A flat cable ribbon crosses a robot's shoulder by winding on a drum that turns with the upper arm, through 233°. Design that drum. Datum: the arm's web, on the axis; heights outward, 0° to the rear, 90° to the elbow.

- Web: 38 mm hole; M3 threads on a 47 mm circle at 30°, 150°, 270°; 7 mm screw heads on a 57 mm circle every 30° from 15°.
- The drum passes a 50 mm bore from height 52, then a 41 mm hole at 80 to 81.5. Above the hole, up to 83, a 60 mm dish leaves room for the tie.
- Ribbon: heights 83 to 104, four 4 mm cables inside four of 5 mm. A 3.6 mm cable tie holds it at 124°. It then goes down inside the drum and leaves toward the elbow, below 52.
- Bends: five cable diameters where it flexes, three where it rests.
- Cover above: height 106.

Pull 20 N. 150 a year.

The inner 4 mm cables may flex at a radius of 20 mm, and the drum must pass a 41 mm hole. An outside diameter of 38 mm satisfies both: the cables' middles lie at 21.1 mm, and 1.5 mm stays free all round.

Behind the tie the ribbon has to turn inward. It passes a gap in the drum's head and bends round a hollow horn of 9.9 mm radius, which keeps both layers above three diameters. It leaves through a 28 x 30 mm window that ends just below height 52.

The foot is a 47 mm disc, 1.5 mm inside the screw heads, with three ears between them and a pilot in the web's hole.

Tube, horn, gap and window in one piece suit powder-printed PA12, tumbled smooth for the cables. With a 1.6 mm wall, 20 N bends the plain tube by 20 x 93³ / (3 x 1700 x 30400) = 0.1 mm.

CAD program (CadQuery, mm):

```python
"""J2 drum, for the shoulder. Stands on the upper arm's web, with a pilot in its hole. The ribbon leaves toward the elbow through a window.
The axis is Y, outward. The web lies at y = -15.5, so a height in the brief is y + 15.5; 0° is +x and 90° is +z."""

import math
import cadquery as cq

J2_RANGE = (-164, 69)
LEAD_IN = 0.5
CLEARANCE = {2.5: 2.7, 3: 3.4, 4: 4.5, 5: 5.5, 6: 6.6, 10: 11}  # ISO 273
COVER_FOOT = 4  # thickness of the drum's foot, under its screws' heads
UNIT_25_OUT_Z, UNIT_25_SHAFT = 21, 35


def polar(radius, angle, centre=(0, 0)):
    return centre[0] + radius * math.cos(math.radians(angle)), centre[1] + radius * math.sin(math.radians(angle))


POWER_D = 5
ENCODER_D = 4
GRID = 5.2
CABLE_GRIP = 0.2
DRUM_R = 19
DRUM_WALL = 1.6
DRUM_TOP = 89
HORN_R = 10
COIL_PLAY, COIL_SPARE = 0.1, 7  # the last: degrees that stay on the drum
TRAY_FOOT = 3.5
EAR_R = 3.8
TIE_W = 3.6
TIE_T = 1
TIE_SLOT = 0.3
J2_DRUM_PCD, J2_DRUM_PILOT, J2_DRUM_FIT, J2_DRUM_WINDOW = 47, 6, 0.4, (-15, 13, 6, 36, 5)
TURRET_LEAN = 42
J2_SEAT = 47.5
CHEEK_Y = 64
WEB_T = 11

COIL_T = POWER_D + ENCODER_D + 3 * COIL_PLAY
COIL_COLUMNS = 4
COIL_FLOOR = CHEEK_Y + TRAY_FOOT
TIE_ANGLE = 90 + J2_RANGE[1] + COIL_SPARE - TURRET_LEAN  # of the drum's tie, in the drum's link

J2_DRUM_SEAT = UNIT_25_OUT_Z + WEB_T - J2_SEAT
J2_DRUM_TAPS = [polar(J2_DRUM_PCD / 2, a) for a in (30, 150, 270)]  # between the output's screws


def level(y):
    """A workplane across the axis; its coordinates are x and z, and it looks toward -y."""
    return cq.Workplane("XZ", origin=(0, y, 0))


def tie_way():
    """A slot under the ribbon and a notch over it, with a flat between them on the wall's back."""
    squeeze = COIL_PLAY + CABLE_GRIP
    r = POWER_D / 2 - CABLE_GRIP
    high = COIL_COLUMNS * GRID / 2 - squeeze - r
    room = r + TIE_T + TIE_SLOT
    x0, x1 = squeeze - COIL_T + r - room, DRUM_WALL + TIE_T + TIE_SLOT
    y0, y1 = -high - room, high + 2 * GRID
    way = (
        cq.Sketch()
        .push([((x0 + x1) / 2, (y0 + y1) / 2)])
        .rect(x1 - x0, y1 - y0)
        .reset()
        .vertices()
        .fillet(TIE_T)
        .reset()
        .rect(2 * DRUM_WALL, 2 * high, mode="s")
    )
    # at the drum's face, halfway up the ribbon; x looks through the wall
    x, z = polar(DRUM_R, TIE_ANGLE)
    inward, along = polar(1, TIE_ANGLE + 180), polar(1, TIE_ANGLE + 270)
    plane = cq.Plane(
        origin=(x, COIL_FLOOR + COIL_COLUMNS * GRID / 2, z),
        xDir=(inward[0], 0, inward[1]),
        normal=(along[0], 0, along[1]),
    )
    return cq.Workplane(plane).placeSketch(way).extrude(TIE_W / 2 + TIE_SLOT, both=True)


bore_r = DRUM_R - DRUM_WALL
pilot_r = (UNIT_25_SHAFT + 3 - J2_DRUM_FIT) / 2
foot_r = J2_DRUM_PCD / 2

# foot and pilot, with ears for the screws
foot = (
    cq.Workplane("XY", origin=(0, J2_DRUM_SEAT, 0))
    .polyline([
        (bore_r, -J2_DRUM_PILOT),
        (pilot_r - LEAD_IN, -J2_DRUM_PILOT),
        (pilot_r, -J2_DRUM_PILOT + LEAD_IN),
        (pilot_r, 0),
        (foot_r - LEAD_IN, 0),
        (foot_r, LEAD_IN),
        (foot_r, COVER_FOOT - LEAD_IN),
        (foot_r - LEAD_IN, COVER_FOOT),
        (bore_r, COVER_FOOT),
    ])
    .close()
    .revolve(360, (0, 0, 0), (0, 1, 0))
)
ears = level(J2_DRUM_SEAT).pushPoints(J2_DRUM_TAPS).circle(EAR_R).extrude(-COVER_FOOT)

# a tube that turns in the far plate's bore
tube_foot = J2_DRUM_SEAT + COVER_FOOT
tube = level(tube_foot).circle(DRUM_R).circle(bore_r).extrude(-(DRUM_TOP - tube_foot))

# the ribbon enters it through a gap in its head, round a hollow horn
sill, horn_foot = COIL_FLOOR - 2 * TIE_T, COIL_FLOOR - HORN_R
way_x, way_z = polar(1, TIE_ANGLE)
gap = (
    cq.Workplane(cq.Plane(origin=(0, DRUM_TOP, 0), xDir=(way_x, 0, way_z), normal=(0, -1, 0)))
    .rect(2 * DRUM_R, 2 * DRUM_R, centered=False)
    .extrude(DRUM_TOP - sill)
    .moveTo(0, DRUM_R)
    .rect(DRUM_WALL, DRUM_R)
    .extrude(DRUM_TOP - sill)
)
horn = (
    level(horn_foot)
    .center(*polar(DRUM_R - HORN_R, TIE_ANGLE))
    .circle(HORN_R - COIL_PLAY)
    .extrude(-(DRUM_TOP - horn_foot))
)
horn_bore = (
    level(horn_foot)
    .center(*polar(DRUM_R - HORN_R, TIE_ANGLE))
    .circle(HORN_R - COIL_PLAY - DRUM_WALL)
    .extrude(-(DRUM_TOP - horn_foot))
)

x0, x1, y0, y1, window_r = J2_DRUM_WINDOW
window = (
    cq.Workplane("XY")
    .center((x0 + x1) / 2, (y0 + y1) / 2)
    .rect(x1 - x0, y1 - y0)
    .extrude(DRUM_R + 1)
    .edges("|Z")
    .fillet(window_r)
)
screw_holes = level(J2_DRUM_SEAT).pushPoints(J2_DRUM_TAPS).circle(CLEARANCE[3] / 2).extrude(-COVER_FOOT)

drum = (
    foot.union(ears)
    .union(tube)
    .cut(gap)
    .union(horn)
    .cut(horn_bore)
    .cut(tie_way())
    .cut(window)
    .cut(screw_holes)
)

result = drum
```
